Lower half of a pocket scale's case. Origin on the table at the case's centre; y rearward, z up; mm.
- Upper half: outline 64×115, R6, seam z 7.2, lip 61.2×112.2×1; screw bosses end at (±24,±52,4.4), screws 1.7×6.
- Weighing unit: steel plate 56.5×27 centred (0,27.9), underside z 3.7, hole 2.5 at (−20.5,37.5), slot 2.5×3.1 along x at (20.5,37.5); M2×3 screws from below at (±13,17.5), (±24,34.5); driver access at (18,23.6), (−22,20.6), (−22,26.6).
- R03 cells along x, y −4.3 and 6.3, z 6.85; contacts 0.3 thick enter from above, backs x ±24.65, widths 8.6 (right pair), 19.2 (left); their springs, when free, reach in to x ±17.65.
- Door 50×23.6×1.1 at (0,1): rear tabs x ±7, front latch 14 wide (16.4 at its grip), y −14.5 to −9.8, up to z 9.5.
- Feet 6×1 at (±22,±44); little sag under 10 N.
- Circuit board underside z 5.2; keys press it at y −45.6.
- Catch a platform pushed with 40 N: sheet underside z 13.2, rear corners (±24.7,47), cut away round the battery well over x ±20 ahead of y 13.4; cap underside z 14.4.
- Our tools open straight, without side cores; 200,000 yearly.

Everything this half carries can stand up from one floor, so I mould it in ABS, parted at the seam, with 1.2 mm walls and 2° of draft outside.

Ribs and bosses rise to z 3.7 under the steel plate, and two 2.4 mm pegs place it by its holes. The battery well has a roof only 34 mm long. Its ends stop at z 9.5, so the contacts drop into their slots from above.

The roof also serves as a stop: its top is at z 13.15, 1.25 mm under the cap. Two posts reach z 12.4, 0.8 mm under the sheet's rear corners. Two more hold up the board at y −47, between the keys.

The feet are 88 mm apart lengthwise, and a thin floor sags between them. Two studs at (±22, 15.5) end 0.15 mm above the table and land under load. The door's seat is 0.2 mm larger than the door on each side.

The model, in FreeCAD:

```python
"""Lower housing."""

import math

import FreeCAD as App
import Part
from FreeCAD import Vector

WIDTH, LENGTH, CORNER = 64, 115, 6
BOTTOM = 0.5
SEAM = 7.2
WALL = 1.2
RIB = 1
DRAFT = 1
SHELL_DRAFT, SHELL_ROUND = 2, 5.5  # of the outer shell
FLOOR = BOTTOM + WALL
PLAY = 0.2
BOARD_T = 1.6
BOARD_TOP = 6.8
BOARD_Z = BOARD_TOP - BOARD_T
BOARD_POST_D, BOARD_POSTS = 2.4, [(s * 13.6, -47) for s in (-1, 1)]
PAN_T = 0.4
PAN_TOP = 14.8
CARRIER_T = 1.2
CARRIER_Z = PAN_TOP - PAN_T - CARRIER_T
POST_D, POST_GAP = 3.2, 0.8  # posts under the carrier's rear corners
BEAM_H = 6
BEAM_X = -2
BEAM_Y = 23.6
PAD_H = 1
BEAM_Z = CARRIER_Z - PAD_H - BEAM_H
HOLES_X = 40
HOLES_Y = 6
FIXED_X, FREE_X = BEAM_X - HOLES_X / 2, BEAM_X + HOLES_X / 2
BEAM_ROWS = (BEAM_Y - HOLES_Y / 2, BEAM_Y + HOLES_Y / 2)
ACCESS_D, ACCESS = 3.4, [(FREE_X, BEAM_Y), *[(FIXED_X, y) for y in BEAM_ROWS]]  # holes in the floor, for a driver to reach the weighing unit's screws
PLATE_L = 27
PLATE_T = 1.5
PLATE_Y = 27.9
PLATE_Z = BEAM_Z - PAD_H - PLATE_T
PLATE_SCREWS = [(s * x, y) for s in (-1, 1) for x, y in ((13, 17.5), (24, 34.5))]
PLATE_SCREW_L = 3
PLATE_RIBS = (-16, -3, 13, 21.5)
PLATE_PEG_D = 2.4
PILOTS = [(s * 20.5, 37.5) for s in (-1, 1)]
CELL_L = 44.3
CELL_PITCH = 10.6
WELL_Y, WELL_L, WELL_W, WELL_END_DRAFT = 1, 47.3, 21.7, 3
WELL_TOP, ROOF_T, ROOF_L, WELL_END_TOP = 13.15, 1, 34, 9.5  # the roof ends short of the free springs, which go in from above
CONTACT_T, CONTACT_W, CONTACT_Z, CONTACT_SLOT, CONTACT_OPEN, CONTACT_GRIP = 0.3, 8.6, 2.8, 0.45, 7, 0.09
CONTACT_H = WELL_END_TOP - CONTACT_Z
DIMPLE_H = 0.7
SPRING_L = 3.7
CONTACT_X = (CELL_L + SPRING_L + DIMPLE_H) / 2 + CONTACT_T  # backs of the contacts
DOOR_L, DOOR_W, DOOR_T = 50, 23.6, 1.1
SEAT, PLINTH = BOTTOM + DOOR_T, BOTTOM + DOOR_T + 1
TAB_W = 5
TAB_PITCH = 14
TAB_T = 1.1
TAB_XS = (-TAB_PITCH / 2, TAB_PITCH / 2)
TAB_ROOM = FLOOR + TAB_T + 1
LATCH_W = 14
LATCH_H = 7.5
LATCH_R = 1.5
LATCH_OUT = -14.8
LATCH_DRAFT = 3
GRIP_W = 16.4
SCREW_CLEAR = 2
HEAD_ROOM = 3.8
CASE_SCREWS, BOSS_Z = [(sx * 24, sy * 52) for sx in (-1, 1) for sy in (-1, 1)], 4.4
PLATE_HEAD_ROOM, PLATE_CLEAR, PLATE_SEAT = 5.6, 2.4, PLATE_Z + PLATE_T - PLATE_SCREW_L
COUNTERBORES = ((PLATE_SCREWS, PLATE_HEAD_ROOM, PLATE_CLEAR, PLATE_SEAT, PLATE_Z), (CASE_SCREWS, HEAD_ROOM, SCREW_CLEAR, BOSS_Z - WALL, BOSS_Z))
FOOT_D, FOOT_H, FEET = 6, 1, [(sx * 22, sy * 44) for sx in (-1, 1) for sy in (-1, 1)]
STUD_D, STUD_GAP, STUD_DRAFT, STUDS = 3, 0.15, 30, [(s * 22, 15.5) for s in (-1, 1)]


def outline(w, l, r, z, at):
    """A rectangle with round corners, as a wire at height z."""
    x, y = w / 2 - r, l / 2 - r
    centres = [Vector(at[0] + sx * x, at[1] + sy * y, z) for sx, sy in ((1, 1), (-1, 1), (-1, -1), (1, -1))]
    if not r:
        return Part.makePolygon(centres + centres[:1])
    arcs = [Part.makeCircle(r, c, Vector(0, 0, 1), 90 * i, 90 * i + 90) for i, c in enumerate(centres)]
    edges = []
    for arc, following in zip(arcs, arcs[1:] + arcs[:1]):
        start = arc.valueAt(arc.LastParameter)
        end = following.valueAt(following.FirstParameter)
        edges += [arc, Part.makeLine(start, end)]
    return Part.Wire(edges)


def slab(w, l, r, z0, z1, draft=0, at=(0, 0)):
    """A block with round corners: w x l at z0, narrowing by the draft toward z1."""
    inset = abs(z1 - z0) * math.tan(math.radians(draft))
    end = outline(w - 2 * inset, l - 2 * inset, r - inset if r else 0, z1, at)
    return Part.makeLoft([outline(w, l, r, z0, at), end], True, True)


def pins(d, z0, z1, places, draft=DRAFT):
    """Round pins of diameter d at z0, narrowing toward z1."""
    h = abs(z1 - z0)
    axis = Vector(0, 0, z1 - z0)
    row = []
    for x, y in places:
        if draft:
            row.append(Part.makeCone(d / 2, d / 2 - h * math.tan(math.radians(draft)), h, Vector(x, y, z0), axis))
        else:
            row.append(Part.makeCylinder(d / 2, h, Vector(x, y, z0), axis))
    return Part.makeCompound(row)


def dish(w, l, corner, rim, floor, radius, draft=SHELL_DRAFT):
    """A slab that narrows from its rim to a floor with a rounded edge."""
    block = slab(w, l, corner, rim, floor, draft)
    edges = [e for e in block.Edges if all(abs(v.Z - floor) < 1e-4 for v in e.Vertexes)]
    return block.makeFillet(radius, edges)


def well_room():
    """The room for the cells, open toward the door."""
    room = slab(WELL_L + 1, WELL_W, 0, SEAT, WELL_TOP - ROOF_T, DRAFT, (0, WELL_Y))
    return room.common(slab(WELL_L, 2 * WELL_W, 0, SEAT, WELL_TOP, WELL_END_DRAFT, (0, WELL_Y)))


def latch_room():
    """The opening in floor and well through which the door's latch rises."""
    return slab(LATCH_W + 3 * PLAY, 5, 0, BOTTOM, BOTTOM + LATCH_H + LATCH_R + 0.5, LATCH_DRAFT, (0, WELL_Y + LATCH_OUT - PLAY + 2.5))


inside = slab(2 * (CONTACT_X + WALL), WELL_W + 2 * RIB, 0.5, FLOOR, WELL_TOP, DRAFT, (0, WELL_Y))
for side in (-1, 1):  # the well's ends are low and open, so that the contacts go in from above
    inside = inside.cut(slab(WIDTH - ROOF_L, 2 * WELL_W, 0, WELL_END_TOP, WELL_TOP, at=(side * WIDTH / 2, WELL_Y)))
inside = inside.fuse(slab(DOOR_L + 2 * (PLAY + WALL), DOOR_W + 2 * (PLAY + WALL), 1.5, FLOOR, PLINTH, DRAFT, (0, WELL_Y)))
inside = inside.fuse(slab(GRIP_W + 2 * (PLAY + WALL), 9, 1, FLOOR, PLINTH, DRAFT, (0, WELL_Y + LATCH_OUT + 1)))
for x in PLATE_RIBS:
    inside = inside.fuse(slab(RIB, PLATE_L + 1, 0, FLOOR, PLATE_Z, DRAFT, (x, PLATE_Y - 1.5)))
boss_d = HEAD_ROOM + 2 * RIB + 0.2 - 2 * WALL * math.tan(math.radians(DRAFT))  # at the floor
for row in (
    pins(PLATE_HEAD_ROOM + 2 * RIB, FLOOR, PLATE_Z, PLATE_SCREWS),
    pins(PLATE_PEG_D, FLOOR, PLATE_Z + PLATE_T + 0.5, PILOTS),
    pins(boss_d, FLOOR, BOSS_Z, CASE_SCREWS),
    pins(FOOT_D + 2 * WALL, FLOOR, FOOT_H + WALL, FEET),
    pins(POST_D, FLOOR, CARRIER_Z - POST_GAP, [at for at in FEET if at[1] > 0]),
    pins(BOARD_POST_D, FLOOR, BOARD_Z, BOARD_POSTS),
):
    inside = inside.fuse(row)
inside = inside.removeSplitter()

housing = (
    dish(WIDTH, LENGTH, CORNER, SEAM, BOTTOM, SHELL_ROUND)
    .cut(dish(WIDTH - 2 * WALL, LENGTH - 2 * WALL, CORNER - WALL, SEAM, FLOOR, SHELL_ROUND - WALL))
    .fuse(inside)
    .removeSplitter()
    .cut(well_room())
)

# slots that grip the contacts by their edges: two single ones on the right, the bridge on the left
slot_top = CONTACT_SLOT / 2
slot_bottom = slot_top - CONTACT_H * math.tan(math.radians(DRAFT / 2))
for side, y, more in ((1, -CELL_PITCH / 2, 0), (1, CELL_PITCH / 2, 0), (-1, 0, CELL_PITCH)):
    slot_x = side * (CONTACT_X - CONTACT_T / 2)
    slot_w = CONTACT_W + more - CONTACT_GRIP
    corners = [(-slot_bottom, CONTACT_Z), (slot_bottom, CONTACT_Z), (slot_top, WELL_END_TOP), (-slot_top, WELL_END_TOP)]
    points = [Vector(slot_x + dx, WELL_Y + y - slot_w / 2, z) for dx, z in corners]
    slot = Part.Face(Part.makePolygon(points + points[:1])).extrude(Vector(0, slot_w, 0))
    housing = housing.cut(slot)
    housing = housing.cut(slab(2, CONTACT_OPEN + more, 0, WELL_END_TOP, SEAT, DRAFT / 2, (side * (CONTACT_X - 1.2), WELL_Y + y)))

# the door's seat, with openings for its tabs and latch and a dip for the fingernail
housing = housing.cut(slab(DOOR_L + 2 * PLAY, DOOR_W + 2 * PLAY, 1 + PLAY, BOTTOM, SEAT, at=(0, WELL_Y)))
for x in TAB_XS:
    housing = housing.cut(slab(TAB_W + 2 * PLAY, 2, 0, SEAT, TAB_ROOM, at=(x, WELL_Y + DOOR_W / 2 + PLAY - 1)))
    housing = housing.cut(slab(TAB_W + 2 * PLAY, 3, 0, FLOOR, TAB_ROOM, at=(x, WELL_Y + DOOR_W / 2 + 1)))
housing = (
    housing.cut(latch_room())
    .cut(slab(GRIP_W + 2 * PLAY, 4, 0, BOTTOM, SEAT, at=(0, WELL_Y + LATCH_OUT - PLAY + 2)))
    .cut(slab(LATCH_W - 1.5, 5, 1.5, BOTTOM, SEAT, at=(0, WELL_Y + LATCH_OUT)))
)
for places, head, clear, seat, top in COUNTERBORES:
    housing = housing.cut(pins(head, BOTTOM, seat, places))
    housing = housing.cut(pins(clear, BOTTOM, top, places, 0))
housing = (
    housing.cut(pins(ACCESS_D, BOTTOM, FLOOR, ACCESS))
    .cut(pins(FOOT_D + 2 * PLAY, BOTTOM, FOOT_H, FEET))
    .fuse(pins(STUD_D, BOTTOM, STUD_GAP, STUDS, STUD_DRAFT))
)

result = housing.removeSplitter()
Part.show(result)
```
